Ten contact pins of a small round plug must stand in their pattern, insulated from each other and from the earthed metal shell. Design the piece that holds them.
- Shell: 12.8 mm bore, stepping to 14 mm; the piece goes in from the wide end and rests on the step, which is the datum. A keyway in the narrow bore, 1.5 mm wide, reaches 6.95 mm from the axis.
- Behind: a tube, 12.4 x 13.9 mm, presses the piece 2.5 mm behind the step.
- Pins: rows of 3, 4 and 3, pitch 3.3 mm, rows 2.86 mm apart and square to the keyway's direction. Each has a 1.0 mm tip, a 2.3 mm collar from 0.7 to 1.5 mm behind the step, and a 1.8 mm solder end.
- The tips end 7.6 mm ahead of the step; leave at least 5.5 mm of them free.
- 1,500 V AC for 60 s between circuits.
- Pins are soldered in place, and pushed with about 2 N each in mating.
- 0 to 60 C; 2,000 a year.

Moulding the insert round the pins holds each collar on both sides, so no second plate or bonding is needed. Glass-filled PBT insulates, and keeps the pins in place while their ends are soldered.

Between pins, the collars come closest: 3.3 - 2.3 = 1.0 mm apart, with solid plastic between them. The outermost collars lie 0.85 mm inside the rim, 0.9 mm from the shell. In front of each collar are 2.5 mm of plastic and behind it 1.0 mm, so a pin can move neither way.

The front is 12.7 mm across and 1.8 mm long, which leaves 5.8 mm of each tip free. The back is 13.9 mm across and 2.5 mm long. The shoulder between them lies on the shell's step, and the tube behind holds it there. One key, 1.4 mm wide, fixes the angle of the pattern with 0.1 mm of play in the keyway.

CAD program (OpenSCAD, mm):

```openscad
// Branch insert. It is moulded round the pins' collars, and goes into the shell from the back.
// z runs toward the back; the shell's step lies at z = 9.3.

$fn = 96;
eps = 0.01;

PLAY = 0.1;
SIGNAL = [1, 1.8, 2.3];  // tip, body, collar
COLLAR_L = 0.8;
B_MOUTH = 12.8;
B_PITCH = 3.3;
B_BORE = 14;
B_INSERT_Z = 7.5;
B_STEP_Z = 9.3;
B_INSERT_END = 11.8;
B_INSERT_KEY = [1.5, 6.95];  // width and reach of the shell's keyway
B_PIN_Z = 10.8;
B_PINS = [
    for (row = [[-1, 3], [0, 4], [1, 3]], k = [0 : row[1] - 1])
        [(k - (row[1] - 1) / 2) * B_PITCH, row[0] * B_PITCH * sin(60)]
];

// A round step about z.
module rod(d, z0, z1) {
    translate([0, 0, z0])
        cylinder(d = d, h = z1 - z0);
}

// A key, or its keyway, from the axis toward y.
module key(z0, z1, w, to, play = 0) {
    translate([-(w - play) / 2, 0, z0])
        cube([w - play, to - play / 2, z1 - z0]);
}

module pin_bore() {
    tip = SIGNAL[0];
    body = SIGNAL[1];
    collar = SIGNAL[2];

    rod(tip, B_INSERT_Z - eps, B_PIN_Z);
    rod(collar, B_PIN_Z - COLLAR_L, B_PIN_Z);
    rod(body, B_PIN_Z - eps, B_INSERT_END + eps);
}

module insert() {
    difference() {
        union() {
            rod(B_MOUTH - PLAY, B_INSERT_Z, B_STEP_Z + eps);
            rod(B_BORE - PLAY, B_STEP_Z, B_INSERT_END);
            key(B_INSERT_Z, B_STEP_Z + eps, B_INSERT_KEY[0], B_INSERT_KEY[1], play = PLAY);
        }
        for (p = B_PINS)
            translate(p)
                pin_bore();
    }
}

insert();
```
